- Winds the tendons that close four fingers of a child's prosthetic hand.
- Heights are from the top of the servo's case, along its output.
- Servo: 25-tooth spline, 5 mm across, ending at 4.5 mm, with an M2 thread in its centre and a collar up to 1.3 mm. It turns 270°, with 0.25 N m rated and 0.64 N m at stall.
- The far end runs in a 6 × 10 × 3 mm ball bearing, from 17.3 to 20.3 mm.
- Two 0.4 mm tendons, each looped round a brass post so that it can slide. The posts' heads are 4 mm across and 1.6 high, with a groove round the middle; their shanks are 2.53 mm across, to be pressed into 2.5 mm holes, and 2.2 long. A slack loop must stay on its post.
- Each finger needs 19.6 mm of tendon.
- The spool turns in a well 14 mm across, from 5.9 to 17.1 mm.
- 30 a year.

The drum's diameter trades stroke against pull. At 9 mm, 260° takes in π × 9.4 × 260/360 = 21.3 mm, enough for 19.6, and the rated torque pulls 53 N. A 12 mm drum would pull only 40 N.

I turn it from 6061 aluminium, since a fine spline would strip in plastic, and broach the teeth afterwards. The hub is 8 mm across, which leaves 1.5 mm round the spline.

There are two lanes, each 4.3 mm wide, so a post's head has 0.15 mm on either side. The flanges are 1.4 mm high and reach past the post's groove, so a slack loop cannot slip off. At 11.8 mm across they clear the well.

At stall, 136 N pulls up to 14 mm above the case, which would bend the servo's shaft. So the far end is a 6 mm journal, pressed lightly into the bearing.

The centre screw goes down a 4.2 mm bore onto a 2 mm web. The post seats reach into that bore through 2.4 mm of wall, just more than the shank's length.

The part in build123d (millimetres):

```python
"""Finger spool."""

from functools import cache
from build123d import *

LEAD = 0.3  # lead-in of seats and sockets
DRIVE_BEARING = (6, 10, 3)
INNER_SHOULDER = 7.2
RING_FIT = 0.005  # the journal is so much over its bearing's bore, for a light press (k5)
SERVO = (30, 10, 22.5, 7.5, 1.3, 5, 4.5)
SPLINE_TEETH = 25
SPLINE_DEPTH = 0.25
SPLINE_NOSE = 0.5
SPOOL_FROM = 1.6
SPOOL_WEB = 1
FINGER_SPOOL_D = 9
FINGER_HUB_D = 8
FINGER_DRUM = (6.4, 16.8)
JOURNAL_FROM = 17.3
LANES, LANE_W = (9.15, 14.05), 4.3  # one for index and middle finger, one for ring and little finger
LANE_DEPTH = 1.4  # the flanges rise past the posts' grooves and close them, so that a slack tendon stays on its post
POST_SHANK = (2.5, 2.2)
M2_CLEAR = 2.2
HEAD_ROOM = 4.2
TO_Y = Rot(-90, 0, 0)


def at(place, x=0, y=0, z=0):
    return (place * Pos(x, y, z)).position


def rod(d, start, end):
    run = Vector(end) - Vector(start)
    return Solid.make_cylinder(d / 2, run.length, Plane(start, z_dir=run))


def turned(profile):
    """A body of revolution about z, from (radius, z) corners."""
    with BuildPart() as body:
        with BuildSketch(Plane.XZ):
            Polygon(*profile, align=None)
        revolve(axis=Axis.Z)
    return body.part


@cache
def bore(d, depth, lead=LEAD, through=False):
    """A hole from z = 0 down, with a lead-in at its mouth, or at both if it goes through."""
    r = d / 2
    floor = [(r, lead - depth), (r + lead, -depth)] if through else [(r, -depth)]
    return turned([(0, 0), (r + lead, 0), (r, -lead), *floor, (0, -depth)])


def spline_outline(d):
    """The serration of a servo's output."""
    corners = 2 * SPLINE_TEETH
    return [tuple(at(Rot(0, 0, 360 * k / corners), d / 2 - k % 2 * SPLINE_DEPTH))[:2] for k in range(corners)]


def spline_socket(sizes, mouth, clear=0):
    """Serrated from the mouth on, and plain at its floor."""
    d, top = sizes[5:]
    with BuildPart() as socket:
        with BuildSketch(Plane.XY.offset(mouth)):
            Polygon(*spline_outline(d), align=None)
        extrude(amount=top - mouth - SPLINE_NOSE + 0.1)
        add(rod(d - 2 * SPLINE_DEPTH, (0, 0, mouth), (0, 0, top + clear)))
    return socket.part


def grooves(d, width, depth, places, flare=0):
    """The rim of a spool, from low z to high."""
    rim, half = d / 2 + depth, width / 2
    return [p for z in places for p in ((rim, z - half - flare), (d / 2, z - half), (d / 2, z + half), (rim, z + half + flare))]


def finger_spool_profile():
    hub, rim, journal = FINGER_HUB_D / 2, FINGER_SPOOL_D / 2 + LANE_DEPTH, (DRIVE_BEARING[0] + RING_FIT) / 2
    (start, end), top = FINGER_DRUM, JOURNAL_FROM + DRIVE_BEARING[2]
    return [(hub - LEAD, SPOOL_FROM), (hub, SPOOL_FROM + LEAD), (hub, start), (rim, start), *grooves(FINGER_SPOOL_D, LANE_W, LANE_DEPTH, LANES), (rim, end),
            (INNER_SHOULDER / 2, end), (INNER_SHOULDER / 2, JOURNAL_FROM), (journal, JOURNAL_FROM), (journal, top - LEAD), (journal - LEAD, top)]


def post_places():
    return [Pos(0, FINGER_SPOOL_D / 2, z) * TO_Y for z in LANES]


top = JOURNAL_FROM + DRIVE_BEARING[2]
with BuildPart() as spool:
    with BuildSketch(Plane.XZ):
        Polygon((0, SPOOL_FROM), *finger_spool_profile(), (0, top), align=None)
    revolve(axis=Axis.Z)
    add(spline_socket(SERVO, SPOOL_FROM), mode=Mode.SUBTRACT)
    with Locations((0, 0, top)):
        CounterBoreHole(M2_CLEAR / 2, HEAD_ROOM / 2, top - SERVO[6] - 2 * SPOOL_WEB)
    with Locations(post_places()):
        add(bore(POST_SHANK[0], FINGER_SPOOL_D / 2, 0.2), mode=Mode.SUBTRACT)

result = spool.part
```
